The first gear of a micro servo sits on the motor shaft and turns at up to 27,000 rpm. The shaft is 0.8 mm with a flat 0.25 mm from its axis. Measured from the shaft's tip, the motor's bush ends 1.7 mm below. The wheel to be driven lies from 1.4 to 0.6 mm below, on an axis 5.6 mm away; it has 47 teeth of module 0.2 at 25 degrees, shifted by -0.3 module. Another wheel passes 1.0 mm above the tip and overlaps the shaft's surroundings to within 0.74 mm of its axis. Motor and gear go in together through a 3.56 mm hole. Stall torque is 0.9 mN m, the gears are greased, and we make 40,000 a year.

Centres of 5.6 mm at module 0.2 make 56 teeth in all, so this gear has 9. A shift of +0.3 module thickens them. The tips are 2.28 mm across and pass the hole easily. At stall the teeth carry only 0.9 / 0.9 = 1 N, so moulded nylon will do.

The bore copies the flatted shaft 0.02 mm undersize and presses on. It is 1.5 mm deep and closed, so the shaft stops on its floor and sets the height without a gauge. Under the tooth roots 0.32 mm of wall remains round the bore.

I make the gear 2.2 mm long, although the wheel is only 0.8 mm thick. Its top then lies 0.3 mm under the passing wheel. If the press fit creeps, that wheel catches it while 0.6 mm of the face is still in mesh. The teeth are chamfered 0.25 mm at the top so that the driven wheel slides in from above, and the bore has a lead-in.

The part in CadQuery (millimetres):

```python
"""Pinion. Its axis is z; the shaft's tip is at z = 17.6, and the motor lies below."""

import math
import cadquery as cq

STAGES = [(0.2, 9, 47), (0.25, 9, 39), (0.3, 9, 31), (0.4, 7, 23)]
PRESSURE, BACKLASH = 25, 0.04
SHIFT, PINION_ADDENDUM, TIP_PLAY = 0.3, 0.9, 0.25  # in modules; the shift makes pinion and wheel teeth equally strong
LEAD_IN = 0.3
PINION_Z, PINION_H, PINION_BORE_L, SHAFT_GRIP = 16.1, 2.2, 1.5, 0.02  # the third wheel overhangs the pinion and keeps it in mesh
MOTOR_SHAFT = 0.8
MOTOR_SHAFT_FLAT = 0.25


def polar(r, degrees):
    return r * math.cos(math.radians(degrees)), r * math.sin(math.radians(degrees))


def gear_outline(module, teeth, shift, addendum, mate_addendum):
    """Involute teeth with fully rounded roots, the first one on +x."""
    alpha = math.radians(PRESSURE)
    pitch_r = module * teeth / 2
    base, root, tip = pitch_r * math.cos(alpha), pitch_r + module * (shift - mate_addendum - TIP_PLAY), pitch_r + module * (shift + addendum)
    thick = module * (math.pi / 2 + 2 * shift * math.tan(alpha)) - BACKLASH / 2
    involute = lambda a: math.tan(a) - a
    half = lambda r: math.degrees(thick / (2 * pitch_r) + involute(alpha) - involute(math.acos(min(base / r, 1))))
    foot = max(base, root + module / 2)
    middle = (foot + tip) / 2
    step = 360 / teeth
    outline = cq.Workplane("XY").moveTo(*polar(foot, -half(foot)))
    for k in range(teeth):
        a = k * step
        outline = (
            outline
            .threePointArc(polar(middle, a - half(middle)), polar(tip, a - half(tip)))
            .threePointArc(polar(tip, a), polar(tip, a + half(tip)))
            .threePointArc(polar(middle, a + half(middle)), polar(foot, a + half(foot)))
            .threePointArc(polar(root, a + step / 2), polar(foot, a + step - half(foot)))
        )
    return outline.close()


def pinion_outline(stage):
    module, teeth, _ = STAGES[stage]
    return gear_outline(module, teeth, SHIFT, PINION_ADDENDUM, 1)


def flatted_shaft(d, flat, grip=0.0):
    """A shaft with a flat at that distance from its axis, or the hole that grips it."""
    r, x = (d - grip) / 2, flat - grip / 2
    y = math.sqrt(r**2 - x**2)
    return cq.Workplane("XY").moveTo(x, y).threePointArc((-r, 0), (x, -y)).close()


def tooth_lead_in(stage, height):
    """The blank of a pinion, chamfered at the top so that the next wheel slides into mesh."""
    module, teeth, _ = STAGES[stage]
    r = module * (teeth / 2 + SHIFT + PINION_ADDENDUM) + 0.05
    return cq.Workplane("XY").circle(r).extrude(height).edges(">Z").chamfer(LEAD_IN)


pinion = (
    pinion_outline(0).extrude(PINION_H)
    .intersect(tooth_lead_in(0, PINION_H))
    .cut(cq.Workplane(obj=cq.Solid.makeCone(MOTOR_SHAFT / 2 + 0.12, MOTOR_SHAFT_FLAT - 0.05, LEAD_IN)))  # lead-in
    .cut(flatted_shaft(MOTOR_SHAFT, MOTOR_SHAFT_FLAT, SHAFT_GRIP).extrude(PINION_BORE_L))  # the shaft stops on its floor
    .translate((0, 0, PINION_Z))
)

result = pinion
```
